The lid over a spray drone's front electronics has to keep out rain and a garden hose, and stay presentable after years of sun and pesticide. We make 2,000 a year.

It sits on the body's rim, with the centreline as x = 0, the tank's centre as y = 0 and the belly as z = 0. The rim's corners are (0, −358, 158), (±119, −324, 144), (±162, −204, 94) and (±162, −95, 94). On it lies a foam strip, 3.2 mm wide, squeezed to 2 mm.

M3 threads wait at (±100, −102, 98), (±108, −313, 143), (±40, −336, 152), (±147.4, −130, 98) and (±140, −222, 113). Their places scatter by some tenths, since the body is moulded.

The electronics reach z 98. Behind and above, the tank's front slopes from y −90, z 104 to y −176, z 217. Stay under it.

Sun decides the material: ASA keeps its colour and toughness outdoors without paint. I mould it with a 2.5 mm wall.

The roof is made of flat facets with 6 mm rounded edges. They rise to a ridge at about z 210, and the rear facet runs along the tank's front about 5.5 mm clear of it. Water runs off, except what the screw wells catch, and the folds stiffen the thin skin.

The lower edge follows the rim 2 mm above it, so the foam is squeezed evenly. Ten screws hold it down. Each sits in a well that hangs from the roof to its thread, with a seat 2 mm thick, so the screws stay short and don't pull the roof down. The holes are 4 mm for M3 to take up the scatter. The wells are open at the top and lie inside the foam, so bare screws would let water in through the 0.5 mm gap round each. Under each of the ten heads I therefore put a soft EPDM washer, 3 mm bore, 6 mm across and 1 mm thick, and on it a stainless steel one, 3.2 mm bore, 6 mm across and 0.5 mm thick. Where a screw stands 0.5 mm off centre, its 5.5 mm head alone would press the rubber on only 0.25 mm of seat; the steel presses it on 0.5 mm or more. The wells are 6.8 mm wide at the seat, so that both washers can follow the screw. M3 × 8 screws still reach 4.5 mm into the thread. Skirts have 2° of draft and wells 1°, all opening upward or downward, so the mould needs no slides.

The part in build123d (millimetres):

```python
"""Front cover."""

import math
from build123d import *

WALL, COVER_WALL, EDGE_R = 3, 2.5, 6  # walls
DRAFT = 1
WIDE_CLEAR = {3: 4, 4: 5}  # where a pattern spans a tub, its holes take up the scatter of the shrinkage
BELLY = 560
TUB_X, BAY_Y = 162, 95
NOSE, CHEEK, FLANK = (0, -358, 158), (119, -324, 144), (TUB_X, -204, 94)
GASKET = 2
COVER_SKIRT, RIDGE, CREASE = 7, (0, -177, 211), (100, -170, 200)
FRONT_COVER_SCREWS = [(100, -102, 98), (108, -313, 143), (40, -336, 152)]
FRONT_PILLAR = 35
SPAR_PILLAR_AT = (140, -222)
BEAM_H = 60
FRONT_ARM_Z = 42
STUB_SEAT = 30
SPAR_T = 6
SPAR_TOP = STUB_SEAT + SPAR_T
TRACK = 573
FOAM_D = 48
LEG_Y = 130
LEG_LEAN = 15
SKID_Z = FOAM_D / 2
LEAN = math.tan(math.radians(LEG_LEAN))
SOCKET_X = TRACK / 2 - (BELLY - SKID_Z) * LEAN
BOLT_OUT = 4.5
BOLT_X = SOCKET_X + BOLT_OUT
CUT, KEEP = Mode.SUBTRACT, Mode.INTERSECT
Z = Vector(0, 0, 1)


def paired(points):
    """The points and their mirror images across x = 0, in order round an outline."""
    return [*points, *((-p[0], *p[1:]) for p in reversed(points) if p[0])]


def rod(at, along, d, length, taper=0, mode=Mode.ADD):
    """A round boss or hole, d across at its start, at a point or at each of a list."""
    end = d / 2 - length * math.tan(math.radians(taper))
    planes = [Plane(Vector(p), z_dir=along) for p in (at if isinstance(at, list) else [at])]
    add([Solid.make_cone(d / 2, end, length, plane) if taper else Solid.make_cylinder(d / 2, length, plane) for plane in planes], mode=mode)


def hole(at, along, d, depth, taper=0):
    rod(at, along, d, depth, taper, CUT)


def facet(a, b, c, inside):
    """The plane through three points, facing away from a point inside."""
    a, b, c = Vector(a), Vector(b), Vector(c)
    normal = (b - a).cross(c - a)
    return Plane(a, z_dir=normal if normal.dot(a - Vector(inside)) > 0 else -normal)


def wall(a, b, draft, inside):
    """The upright plane through an edge; with draft it leans in on its way down."""
    inward = -facet(a, b, Vector(a) - Z, inside).z_dir
    return facet(a, b, Vector(a) - Z + inward * math.tan(math.radians(draft)), inside)


def slope(a, b, inside):
    """The plane along x through two points (y, z)."""
    return facet((0, *a), (0, *b), (1, *a), inside)


def underside(z):
    return Plane((0, 0, z), z_dir=-Z)


def mirrored(*planes):
    return [*planes, *(Plane((-p.origin.X, p.origin.Y, p.origin.Z), z_dir=(-p.z_dir.X, p.z_dir.Y, p.z_dir.Z)) for p in planes)]


def faceted(planes, inset=0, r=0):
    """The solid behind all the planes, with edges of radius r; inset gives the room inside a wall."""
    r = max(r - inset, 0) if r else 0
    solid = Solid.make_box(1600, 1600, 1600, Plane((-800, -800, -800)))
    for plane in planes:
        solid = solid.split(plane.offset(-inset - r), Keep.BOTTOM)
    return solid.offset_3d(None, r) if r else solid


FRONT_MIDDLE = (0, -200, 120)
OPEN_TOP = 220


def front_sides(draft):
    return mirrored(wall(CHEEK, FLANK, draft, FRONT_MIDDLE), wall(FLANK, (TUB_X, -BAY_Y, FLANK[2]), draft, FRONT_MIDDLE))


def above_front_rim(lift=0):
    """All that lies over the front tub's rim, which climbs toward the nose."""
    return Pos(0, 0, lift) * faceted([underside(FLANK[2]), slope(NOSE[1:], FLANK[1:], (0, 0, OPEN_TOP))])


FRONT_PILLARS = paired([(BOLT_X, -LEG_Y, WALL + BEAM_H + FRONT_PILLAR), (*SPAR_PILLAR_AT, FRONT_ARM_Z + SPAR_TOP + FRONT_PILLAR)])
FRONT_WELLS = paired(FRONT_COVER_SCREWS) + FRONT_PILLARS


def front_outline(draft):
    return [wall((0, -BAY_Y, FLANK[2]), (1, -BAY_Y, FLANK[2]), draft, FRONT_MIDDLE), *mirrored(wall(NOSE, CHEEK, draft, FRONT_MIDDLE)), *front_sides(draft)]


def front_hood(inset=0):
    nose, cheek, flank, heel = (Vector(p) + Z * COVER_SKIRT for p in (NOSE, CHEEK, FLANK, (TUB_X, -BAY_Y, FLANK[2])))
    roof = [facet(*corners, FRONT_MIDDLE) for corners in ((nose, cheek, RIDGE), (cheek, flank, CREASE), (flank, heel, CREASE))]
    return faceted([underside(60), *front_outline(-2), *mirrored(*roof), slope((heel.Y, heel.Z), CREASE[1:], FRONT_MIDDLE)], inset, EDGE_R)


def screw_well(x, y, z, skin):
    """A sunken seat for an M3 screw, hanging from a cover's skin."""
    with BuildPart() as well:
        rod((x, y, z), Z, 10.6, 70, -DRAFT)
        add(skin, mode=KEEP)
    add(well.part)
    hole((x, y, z + 2), Z, 6.8, 70, -DRAFT)  # room for the 6 mm washers, rubber under steel, that seal the screw's hole
    hole((x, y, z), Z, WIDE_CLEAR[3], 2)


skin = front_hood(1)
with BuildPart() as cover:
    add(front_hood())
    add(front_hood(COVER_WALL), mode=CUT)
    add(above_front_rim(GASKET), mode=KEEP)
    for place in FRONT_WELLS:
        screw_well(*place, skin)

result = cover.part
```
